A crank pin in a toy pushes a slider through the two legs of a wire spring, one leg above the other, and each leg needs something that rolls between it and the pin. The pin is acetal, 4.5 mm thick at its foot and about 4.3 mm at its end; two of these parts are stacked on it in 9.7 mm, under a screw's flange. The legs are 1.8 mm steel wire, 6.6 mm apart. The lower leg's centre lies 0.85 mm above the foot of its part, the upper leg's 2.7 mm above the foot of its own. A leg presses with up to 39 N and tends to climb. The crank turns at 8 rpm in light grease. Two go into each toy, so 400,000 a year.

As the crank turns, the pin travels along both legs. One roller that touched both would have to roll two ways at once, so each leg gets its own.

The barrel is 6.4 mm across, which leaves 0.2 mm between the legs. The 4.6 mm bore runs on the pin and leaves a 0.9 mm wall. The pressure in it is low: 39/(4.6 x 4.8) = 1.8 MPa on average. The lower leg presses only 0.85 mm above the foot, so there about 3 x 0.85 = 2.55 mm of the bore bears, hardest at the foot: 2 x 39/(4.6 x 2.55) = 6.6 MPa, still little for greased acetal that turns so slowly. Each roller is 4.8 mm tall, so two fit under the screw with a little play.

A flange 9 mm across and 0.8 mm thick at the top reaches 1.3 mm over the wire and keeps the leg from climbing off. The barrel below it is 4 mm tall and takes either leg height, so one part serves both places.

It is moulded in acetal, parted under the flange, with a pin gate on the flange's face, where no wire runs. The gate sits on a circle of 7.8 mm, because the upper roller's foot and the screw's flange, both 6.4 mm across, run on the middle of that face, and their 0.1 mm of play leaves no room for a gate's stub.

The part in FreeCAD (millimetres):

```python
"""Crank roller. One for each leg of the spring; its flange keeps the leg down."""

import FreeCAD as App
import Part
from FreeCAD import Vector

GAP = 0.1  # added to the bore's radius, so that it runs on the pin
SCREW = 2.2
POST = 2 * SCREW  # a stud or spigot with a washer screw in its end
ROLLER_D, ROLLER_L, ROLLER_FLANGE = 6.4, 4.8, (9, 0.8)

d, t = ROLLER_FLANGE
roller = Part.makeCylinder(ROLLER_D / 2, ROLLER_L)
roller = roller.fuse(Part.makeCylinder(d / 2, t, Vector(0, 0, ROLLER_L - t)))
roller = roller.cut(Part.makeCylinder(POST / 2 + GAP, ROLLER_L + 2, Vector(0, 0, -1)))

result = roller.removeSplitter()
Part.show(result)
```
